A 43 kg benchtop measuring instrument needs a foundation that also gives it mass low down; 40 are built a year, and liquids may be spilt near it. With x from the machine's middle and y from its front, it stands on four M10 foot studs at x ±92, y 53 and 368, which reach 17.5 mm above its underside, and carries four 19.9 mm round pillars at x ±94, y 157 and 290, whose lower ends must all sit 18.5 mm above that underside. Covers are screwed from below with M4 at x ±118, y 33, 183 and 365, an electronics chassis from above at x ±98, y 323, and earth leads and cable clips also need M4 points on top; the room is x ±123.5 and y 2.5 to 417, except that cover flanges reach in to x ±105.5 at y 195 to 196.5 and 375.5 to 377.

The plate has to be heavy and stiff, and its underside is the reference for everything above. I take S235, 20 mm thick and 244 × 409 mm: about 15 kg, and thick enough for all 17.5 mm of the feet's thread. Some 270 N in the middle of the 315 mm between feet gives only 270 × 315/4/13 733 = 1.5 MPa, where notches narrow the plate to 206 mm.

The outline is laser-cut, with four notches in to x ±103 that clear the cover flanges by 2.5 mm. The faces stay as rolled. Instead, the 20 mm pillar seats are milled 1.5 mm deep with their floors gauged from the underside, so the plate's thickness tolerance doesn't reach the pillars. Counterbores below sink the M6 pillar screws. The M4 holes are blind, 10 mm of thread, so a spill can't run through them. Powder paint protects the steel, with masking where parts must seat or make earth contact.

CAD program (CadQuery, mm):

```python
"""Base plate."""

import cadquery as cq

PITCH = {3: 0.5, 4: 0.7, 5: 0.8, 6: 1, 8: 1.25, 10: 1.5}
CLEARANCE = {3: 3.4, 4: 4.5, 5: 5.5, 6: 6.6, 10: 11}
COUNTERBORE = {4: (8, 4.4), 6: (11, 6.5)}
LEAD_IN = 0.5
COVER_SCREW_X, FRONT_SCREW_YS, SIDE_SCREW_Y = 118, (33, 183), 365
BASE_X, BASE_FRONT, BASE_REAR, BASE_T, BASE_R = 122, 4, 413, 20, 8
BASE_NOTCH_X, BASE_NOTCH_YS = 103, [(190, 210), (371, 391)]  # room for the side covers' flanges
FEET = [(x, y) for x in (-92, 92) for y in (53, 368)]
EARTHS = [(-92, 400), (-20, 365), (30, 110)]
MAINS_X = -68
MAINS_CLIP_YS = (115, 200)
CLIP_REACH = 9
PILLARS = [(x, y) for y in (157, 290) for x in (-94, 94)]
PILLAR_D = 20
PILLAR_SEAT = 1.5  # its floor is gauged from the underside, like the covers, so the plate's thickness doesn't count
CHASSIS_SCREW_X = 98
CHASSIS_FOOT_Y = 323
UP = 1
DOWN = -1
SIDES = (-1, 1)


def span(u0, u1, v0, v1, radius):
    """A rounded block as thick as the plate, by its edges."""
    return (
        cq.Workplane("XY")
        .center((u0 + u1) / 2, (v0 + v1) / 2)
        .rect(abs(u1 - u0), abs(v1 - v0))
        .extrude(BASE_T)
        .edges("|Z")
        .fillet(radius)
    )


def drilled(body, points, d, depth, normal=UP):
    """Holes from the top face, or from the underside if normal is DOWN."""
    z = BASE_T if normal == UP else 0
    holes = cq.Workplane("XY", origin=(0, 0, z)).pushPoints(points).circle(d / 2).extrude(-normal * depth)
    return body.cut(holes)


def tapped(body, points, size, depth, normal=UP):
    """A blind thread, drilled three pitches deeper."""
    body = drilled(body, points, size, depth, normal)
    return drilled(body, points, size - PITCH[size], depth + 3 * PITCH[size], normal)


def counterbored(body, points, size, depth, normal=UP):
    body = drilled(body, points, CLEARANCE[size], depth, normal)
    return drilled(body, points, *COUNTERBORE[size], normal)


plate = span(-BASE_X, BASE_X, BASE_FRONT, BASE_REAR, BASE_R)
for s in SIDES:
    for notch in BASE_NOTCH_YS:
        plate = plate.cut(span(s * BASE_NOTCH_X, s * (BASE_X + 10), *notch, 4))

plate = drilled(plate, FEET, 10, BASE_T)  # M10
plate = counterbored(plate, PILLARS, 6, BASE_T, DOWN)

# the pillars' seats, with their lead-in
plate = drilled(plate, PILLARS, PILLAR_D, PILLAR_SEAT)
plate = plate.faces(">Z").edges(cq.selectors.RadiusNthSelector(-1)).chamfer(LEAD_IN)

plate = tapped(plate, [(s * COVER_SCREW_X, y) for s in SIDES for y in (*FRONT_SCREW_YS, SIDE_SCREW_Y)], 4, 10, DOWN)
plate = tapped(
    plate,
    EARTHS
    + [(s * CHASSIS_SCREW_X, CHASSIS_FOOT_Y) for s in SIDES]
    + [(MAINS_X - CLIP_REACH, y) for y in MAINS_CLIP_YS],
    4,
    10,
)

result = plate
```
